A toy robot wears a fixed armour shield on the outside of its right forearm, and it must look like metal. The forearm is an ABS cylinder of 30 mm, with two 2.46 mm holes in its outer side, 18.5 and 37 mm below the elbow axis; above the elbow the upper arm's flat side lies 12 mm out from the forearm's middle, with screw bosses near the elbow that reach 12.9, and the shield has to pass it as the elbow bends 90°. A child may pull at the shield with 90 N, nothing may stick out more than 25 mm from the forearm's middle, and 100,000 are made a year.

The shield is a curved shell 2 mm thick, reaching from 44 mm below the elbow axis to 9 mm above it. I mould it in ABS so that it can be cemented to the forearm, and paint it silver.

Round the forearm it wraps as far as the middle plane, from 31 to 15 mm below the elbow axis; further down its edge lies about 12 mm out. Above the wrap its edge steps out to about 14 mm, which leaves some 2 mm beside the upper arm's flat side and 1 mm at its bosses. The core forms the open lower end and the stepped edge, so the mould needs no side cores.

Two posts inside stand on the forearm and end in 2.4 mm pegs for its holes. Their section is 9 mm² together, so 90 N gives 10 MPa if the pull lies midway between them. At the shield's top edge they alone wouldn't hold it: that is 46 mm above the lower peg, and the pegs are 18.5 mm apart, so 90 N would put 224 N on the upper peg, or 50 MPa, and ABS yields at about 40. So three ribs inside, 17, 20 and 30 mm below the elbow axis, fit round the forearm and are cemented to it. They end 1.5 mm short of the middle plane, so that the core draws out freely, and thicken from 0.8 mm there to 1.2 at the crown, which is 60% of the wall and keeps sink marks outside faint. Each bonds on 44 mm². With the lowest as pivot, the upper two carry 90 × 39 / 11.5 = 305 N between them; the top one takes some 190 N of it, or 4.4 MPa, and a sound cement joint in ABS holds 7 or more. The cement needs bare plastic, so the shield is painted on its outside only, and I ask the forearm's designer to keep paint off its outer side from 16 to 31 mm below the elbow axis, up to 1 mm short of the middle plane. The shield hides that patch. Three ribs run round the outside, 1.3 mm high and 5.5 mm apart, and bring the reach to 22.3 mm.

The part in FreeCAD (millimetres):

```python
"""Shield. Heights in the code are above the toy's floor, with the elbow axis at 142.5.
The finished part has its origin on that axis, in the forearm's middle, and -x points outward."""

import FreeCAD as App
import Part
from FreeCAD import Vector
from math import cos, hypot, radians, sin, tan

ELBOW_Z = 142.5
WALL = 2
DRAFT = 0.6
PEG_D = 2.4


def pad(y, z0, z1, start, end, draft=DRAFT):
    """A rectangle from -y to y, extruded outward from start to end; it narrows by the draft, or widens if that is negative."""
    inset = (end - start) * tan(radians(draft))
    wedge = Part.makeWedge(-y, start, z0, z0 + inset, -y + inset, y, end, z1, z1 - inset, y - inset)
    return wedge.rotated(Vector(0, 0, 0), Vector(0, 0, 1), 90)


def curve(rows, column):
    """A smooth curve through one column of the rows, which never overshoots them."""
    ts, vs = [r[0] for r in rows], [r[column] for r in rows]
    rates = [(vs[k + 1] - vs[k]) / (ts[k + 1] - ts[k]) for k in range(len(ts) - 1)]
    slopes = [rates[0], *(2 * p * q / (p + q) if p * q > 0 else 0 for p, q in zip(rates, rates[1:])), rates[-1]]

    def value(t):
        t = min(max(t, ts[0]), ts[-1])
        k = max(i for i in range(len(ts) - 1) if ts[i] <= t)
        h = ts[k + 1] - ts[k]
        s = (t - ts[k]) / h
        return (1 + 2 * s) * (1 - s) ** 2 * vs[k] + s * (1 - s) ** 2 * h * slopes[k] + s * s * (3 - 2 * s) * vs[k + 1] + s * s * (s - 1) * h * slopes[k + 1]

    return value


def quarter(rim, crown, corner, n=2.2, lean=0.025):
    """A quarter of a section, from the parting line to the crown. n: 2 is an ellipse, 5 nearly square."""
    k = (8 * 2 ** (-1 / n) - 4) / 3
    across = crown - corner
    inward = across * (min(lean * k * (corner - rim).Length, 0.3 * across.Length) / across.Length)
    bezier = Part.BezierCurve()
    bezier.setPoles([rim, rim + (corner - rim) * k + inward, crown + (corner + inward - crown) * k, crown])
    return bezier.toShape()


def section(z, d, h, base, tilt=0):
    """A closed section at height z, with half depth d, from base out to h."""
    def point(y, w):
        return Vector(-w, y, z + tilt * w)

    arcs = [quarter(point(y, base), point(0, h), point(y, h)) for y in (-d, d)]
    return Part.Wire([*arcs, Part.makeLine(point(d, base), point(-d, base))])


def hull(rows, wall=0, open_bottom=False, sections=16):
    """Half of a sculpted body, on one side of its parting level. Rows: (height, half depth, outward).
    With a wall it is the room inside, which runs past an open bottom; a negative wall gives a larger body."""
    depth, outward = curve(rows, 1), curve(rows, 2)
    first, last = rows[0][0] + (-1 if open_bottom else wall), rows[-1][0] - wall
    ball = [(wall * sin(radians(a)), wall * cos(radians(a))) for a in range(-80, 81, 10)]
    pick = min if wall >= 0 else max
    fine = [(t, *(pick(f(t + dt) - dw for dt, dw in ball) for f in (depth, outward))) for t in (first + (last - first) * k / 240 for k in range(241))]
    fine = [r for r in fine if r[2] > 0.4 and 2 * r[1] > 2]
    run = [0]
    for a, b in zip(fine, fine[1:]):
        run.append(run[-1] + hypot(b[0] - a[0], max(abs(b[1] - a[1]), abs(b[2] - a[2]))))
    even = [fine[min(range(len(run)), key=lambda i: abs(run[i] - run[-1] * k / (sections - 1)))] for k in range(sections)]
    base, wires = -0.6 - 0.2 * wall, []
    for t, d, h in even:
        tilt = 0.02 * (even[0][0] + even[-1][0] - 2 * t) / (even[-1][0] - even[0][0])  # draft on the end faces
        wires.append(section(t, d, h, base, tilt))
    return Part.makeLoft(wires, True, False, False, 8)


def bead(rows, z, high, wide):
    """A rib that runs round a hull at that height."""
    depth, outward = curve(rows, 1), curve(rows, 2)
    contours = []
    for dz, out in ((-wide / 2 - 0.2, -0.5), (-wide / 4, high), (wide / 4, high), (wide / 2 + 0.2, -0.5)):
        t = z + dz
        contours.append(section(t, depth(t) + out, outward(t) + out, -0.8))
    return Part.makeLoft(contours, True, True)


STRAP = (2.7, 110.5, 128.2)  # over the seam, at front and back: half its width, bottom, top
SHIELD = [(98.7, 15.8, 18.6), (104, 16.8, 19.8), (111, 17.7, 20.8), (119, 18, 21), (129, 17.8, 20.5), (140, 16.3, 19.3), (148, 13, 17.6), (151.7, 9, 16.2)]  # height, half depth, outward
SHIELD_EDGE = [(3, 95), (-12.6, 95), (-12, 107.5, 4), (-0.2, 111), (-0.2, 128), (-13.6, 129, 7), (-14.2, 154), (3, 154)]  # x, z, corner radius
SHIELD_RIBS_Z = (109.8, 115.3, 120.8)
SHIELD_PEGS = [(0, 105.5), (0, 124)]
SHIELD_TIES_Z = (112.5, 122.5, 125.5)  # ribs inside, cemented to the forearm; the upper two run into the upper peg's post
FOREARM = [(15, 103), (15.1, 128.8)]  # its radius and height, where the ribs fit round it


def shield_outside():
    ribs = [bead(SHIELD, z, 1.3, 2.4).common(pad(16, 100, 130, 1, 26, 3)) for z in SHIELD_RIBS_Z]
    strap = hull(SHIELD, -0.6).common(pad(25, STRAP[1], STRAP[2], 0, STRAP[0]))
    outside = hull(SHIELD)
    for shape in [*ribs, strap]:
        outside = outside.fuse(shape)
    return outside.common(Part.makeBox(100, 100, 100, Vector(-100.3, -50, 80)))


def shield_edge():
    points = [Vector(p[0], -25, p[1]) for p in SHIELD_EDGE]
    edge = Part.Face(Part.makePolygon([*points, points[0]])).extrude(Vector(0, 50, 0))
    for x, z, r in [p for p in SHIELD_EDGE if len(p) == 3]:
        edge = edge.makeFillet(r, [e for e in edge.Edges if (e.CenterOfMass - Vector(x, 0, z)).Length < 0.01])
    return edge


def peg(y, z):
    """A peg on its post, revolved from a profile of (radius, x)."""
    profile = [(0, -12.6), (PEG_D / 2 - 0.3, -12.6), (PEG_D / 2, -12.9), (PEG_D / 2, -15.15), (1.9, -15.15), (2, -22), (0, -22)]
    points = [Vector(x, y, z + r) for r, x in profile]
    return Part.Face(Part.makePolygon([*points, points[0]])).revolve(Vector(0, y, z), Vector(1, 0, 0), 360)


def shield_room():
    room = hull(SHIELD, WALL, open_bottom=True)
    room = room.fuse(shield_edge())
    room = room.fuse(Part.makeCylinder(30.7 / 2, 129.5 - 96, Vector(0, 0, 96)))
    for p in SHIELD_PEGS:
        room = room.cut(peg(*p))
    (r0, z0), (r1, z1) = FOREARM
    forearm = Part.makeCone(r0 + 0.03, r1 + 0.03, z1 - z0, Vector(0, 0, z0))  # with room for cement
    for z in SHIELD_TIES_Z:
        room = room.cut(pad(20, z - 0.4, z + 0.4, 1.5, 22, -DRAFT).cut(forearm))
    return room


result = shield_outside().cut(shield_room()).removeSplitter()
result = result.translated(Vector(0, 0, -ELBOW_Z))
Part.show(result)
```
